This part connects a seabed crawler's drive shaft to its sprocket wheel. The datum is the wheel's inner face; outboard is positive.

- The wheel's plastic disc is 8 mm thick, with a 40 mm bore and six 6.6 mm holes on a 60 mm circle for M6 screws from outboard.
- The shaft's 18 mm seat runs from a shoulder at -12 to its end at +13.5 mm. Its key is 6 x 6 x 20 mm, round-ended, sunk 3.5 mm and centred at +1 mm.
- An M6 bolt with a 30 mm washer closes the shaft's end.
- A fixed seal plate, 66 mm across and 3 mm thick, has its outer face at -13.5 mm. Sand should be kept from the seal behind it.
- Fixed screw heads stand at -29 mm.
- Peak torque is 30 N·m, both ways, in sea water.
- Yearly need: 24.

The key decides whether aluminium will do. At 30 N·m it pushes with 30 / 0.009 = 3,330 N on 2.5 x 14 mm of keyway flank, which is 95 MPa. 6061-T6 yields at about 276 MPa, so I use it, anodised against the sea.

The hub is turned from bar, then tapped and broached. A 76 mm flange, 12 mm thick, takes the six M6 threads. The nose is 39.9 mm across, to centre the disc. It is 14 mm long, 0.5 mm more than the shaft, so the end washer clamps the hub against the shoulder and not the shaft's own end.

Inboard, the flange continues as a 7 mm skirt bored to 68 mm. It surrounds the seal plate with 1 mm of radial gap, so sand has to turn corners to reach the seal. The skirt still ends 10 mm short of the fixed screw heads.

The model, in build123d:

```python
"""Drive hub."""

import math
from build123d import *

SPIGOT_PLAY = 0.1
HUB_D, HUB_FLANGE_D, HUB_FLANGE_T, HUB_PCD, HUB_SCREWS, HUB_NOSE = 40, 76, 12, 60, 6, 14
SKIRT_BORE, SKIRT_L = 68, 7  # sand labyrinth
SEAT_D = 18
HUB_KEY = (6, 20, 3.5, 2.8)
UP = (Align.CENTER, Align.CENTER, Align.MIN)
DOWN = (Align.CENTER, Align.CENTER, Align.MAX)
CUT = Mode.SUBTRACT
FLIP = Rot(180, 0, 0)


def disc(d, z0, z1, mode=Mode.ADD):
    with Locations((0, 0, z0)):
        Cylinder(d / 2, z1 - z0, align=UP, mode=mode)


def bore(d, z0, z1):
    disc(d, z0, z1, CUT)


def block(w, l, z0, z1, at=(0, 0), mode=Mode.ADD):
    with Locations((*at, z0)):
        Box(w, l, z1 - z0, align=UP, mode=mode)


def drilled(d, depth):
    Cylinder(d / 2, depth, align=DOWN, mode=CUT)


def keyway(key, d, z0, z1):
    reach = d / 2 + key[3]
    block(reach, key[0], z0, z1, (reach / 2, 0), CUT)


def rims(part, *where):
    """The circular edges about z at each (diameter, z)."""
    return [e for e in part.edges().filter_by(GeomType.CIRCLE) for d, z in where
            if abs(2 * e.radius - d) < 0.25 and (e.arc_center - Vector(0, 0, z)).length < 0.01]


def polar(r, angle):
    return r * math.cos(math.radians(angle)), r * math.sin(math.radians(angle))


def bolt_circle(pcd, count, z, start=0, flip=False):
    return [Pos(*polar(pcd / 2, start + 360 * k / count), z) * (FLIP if flip else Pos()) for k in range(count)]


with BuildPart() as hub:
    disc(HUB_D - SPIGOT_PLAY, 0, HUB_NOSE)
    disc(HUB_FLANGE_D, -HUB_FLANGE_T - SKIRT_L, 0)
    bore(SKIRT_BORE, -HUB_FLANGE_T - SKIRT_L, -HUB_FLANGE_T)
    bore(SEAT_D, -HUB_FLANGE_T, HUB_NOSE)
    chamfer(rims(hub, (HUB_D, HUB_NOSE)), 1)
    chamfer(rims(hub, (SEAT_D, -HUB_FLANGE_T)), 0.3)
    keyway(HUB_KEY, SEAT_D, -HUB_FLANGE_T, HUB_NOSE)
    with Locations(bolt_circle(HUB_PCD, HUB_SCREWS, 0)):
        drilled(6, HUB_FLANGE_T)

result = hub.part
```
